In a robot joint this part joins the motor's magnets to the gear's hollow input shaft, and carries a brake clutch and an encoder ring. Heights count from the ball bearing's inner ring, which it abuts.

- Shaft: steel, Ø35, bore 29, ends at 20 mm.
- Ball bearing: inner ring Ø38.6 outside; the rubber seal round it stands still.
- Bearing plate: Ø43.4 opening up to 3 mm.
- Magnet ring: bore 51, from 5.5 to 29.5 mm, glued.
- Clutch: disc springs of bore 25.5 seated at 33.55; ratchet of bore 25.2; washer with a flat 11.5 mm off the axis, its underside at 38.7; 25 × 1.2 circlip above it at 39.7.
- Encoder ring: seat Ø24, 2 mm deep, at 43.2.
- A Ø15.9 tube passes through the middle at another speed.

It turns at up to 3,030 rpm and carries 2.3 N m. 1,200 are needed a year.

Everything here must run true to one shaft, so I turn it from C45 bar. Steel also expands with the shaft, so a press fit stays tight when the motor is hot. The bore is Ø34.96, 0.04 under the shaft, and grips it over 20 mm; that holds far more than 2.3 N m without a key.

The nose is Ø40.6 and passes the bearing plate's opening with 1.4 mm to spare. But at that size its face would reach 1 mm past the bearing's inner ring all round, over the seal that stands still, with no gap between them. So the first 0.5 mm of the nose is turned down to Ø38, and touches the inner ring only. A 1.2 mm collar stops the magnet ring, whose Ø50.95 seat leaves room for glue. Beyond it the sleeve steps down to a Ø24.96 tail for clutch, circlip and encoder ring. The tail's bore is 19, which clears the tube by 1.5 mm all round.

One milled flat, 11.4 mm from the axis, turns the clutch washer, so nothing rubs on the circlip.

CAD program (CadQuery, mm):

```python
"""Large rotor sleeve. Its face against the ball bearing's inner ring, from which the heights count, lies at z = 52."""

import math
import cadquery as cq

SLIP = 0.04
TIGHT = 0.04
BOND = 0.05
LEAD = 0.4
BEARING_WIDTH = 7
TAIL_D = 25
TAIL_BORE = 19
ENCODER = (35, 3.5)
ENCODER_SEAT = 2
ENCODER_POST = 15
READ_HEAD = 0.9
AIR_GAP = 0.4
POST_SHIM = (3.1, 6, 0.5)  # bore, outside and mean thickness; chosen from 0.1 to 1 to set the air gap
RATCHET = 2.4
RATCHET_LIFT = 3.8
CIRCLIP = (23.9, 1.2)
CLUTCH_SPRING = (41.6, 25.5, 0.5, 1.4)
CLUTCH_SQUEEZE = 0.65
CLUTCH_WASHER, CLUTCH_FLAT = (34, 1), 11.4


class Sizes:
    """Named sizes and levels."""


def drive(face, length, plate, bearing, tail, stack, overhang, clear, rotor_bore, deck, springs):
    """Gear, motor, brake and boards of one size, with the levels at which they stand."""
    s = Sizes()
    s.bearing, s.tail, s.stack, s.rotor_bore = bearing, tail, stack, rotor_bore
    s.gear_back = face + length
    s.shoulder = s.gear_back + plate
    s.rear_bearing = s.shoulder - 2 - BEARING_WIDTH
    s.stack_at = s.shoulder + clear + overhang
    s.ratchet = deck + RATCHET_LIFT
    s.clutch_seat = s.ratchet - CLUTCH_SPRING[3] - (springs - 1) * CLUTCH_SPRING[2] + CLUTCH_SQUEEZE
    s.circlip = s.ratchet + RATCHET + CLUTCH_WASHER[1]
    s.encoder_board = deck + POST_SHIM[2] + ENCODER_POST
    s.motor_ring = s.encoder_board - READ_HEAD - AIR_GAP - ENCODER[1]
    return s


LARGE_DRIVE = drive(face=16, length=34, plate=4, bearing=("6807", 35, 40.2, 47), tail=72,
                    stack=20, overhang=4.5, clear=1, rotor_bore=51, deck=84.5, springs=5)


def broken(*corners):
    """The same outline with a chamfer at each corner that has a third number."""
    out = []
    for k, (r, z, *size) in enumerate(corners):
        for near in (corners[k - 1], corners[(k + 1) % len(corners)]) if size else ():
            share = size[0] / math.dist((r, z), near[:2])
            out.append((r + (near[0] - r) * share, z + (near[1] - z) * share))
        out += [] if size else [(r, z)]
    return out


def sleeve_outline(s):
    """Pressed on the wave generator's tail; it carries magnets, clutch and the motor encoder's ring."""
    start, bore, nose = s.rear_bearing + BEARING_WIDTH, (s.bearing[1] - TIGHT) / 2, s.bearing[2] / 2 + 0.2
    seat, magnets, tail, top = (s.rotor_bore - BOND) / 2, s.stack_at - 2, (TAIL_D - SLIP) / 2, s.motor_ring + ENCODER_SEAT
    groove = (s.circlip - 0.1, s.circlip + CIRCLIP[1])
    step = ((s.bearing[1] + 3) / 2, start + 0.5)  # the nose's end touches the bearing's inner ring only, and clears its seal
    return broken((bore, start, LEAD), (step[0], start, 0.2), step, (nose, step[1], 0.2), (nose, magnets - 1.2), (seat + 1.5, magnets - 1.2, 0.2), (seat + 1.5, magnets, 0.2), (seat, magnets), (seat, s.stack_at + s.stack + 2.5, LEAD),
                  (tail + 2.5, s.stack_at + s.stack + 2.5), (tail + 2.5, s.clutch_seat, 0.2), (tail, s.clutch_seat), (tail, groove[0]), (CIRCLIP[0] / 2, groove[0]), (CIRCLIP[0] / 2, groove[1]), (tail, groove[1]),
                  (tail, s.motor_ring), (tail - 0.5, s.motor_ring), (tail - 0.5, top, 0.3), (TAIL_BORE / 2, top, 0.3), (TAIL_BORE / 2, s.tail + 5), (bore, s.tail + 5))


def flat_start(s):
    return s.ratchet + RATCHET - 0.5


s = LARGE_DRIVE

piece = cq.Workplane("XZ").polyline(sleeve_outline(s)).close().revolve(360, (0, 0, 0), (0, 1, 0))
flat = cq.Workplane("XY", origin=(CLUTCH_FLAT, -TAIL_D, flat_start(s))).box(
    TAIL_D - CLUTCH_FLAT, 2 * TAIL_D, s.encoder_board - flat_start(s), centered=False
)

result = piece.cut(flat)
```
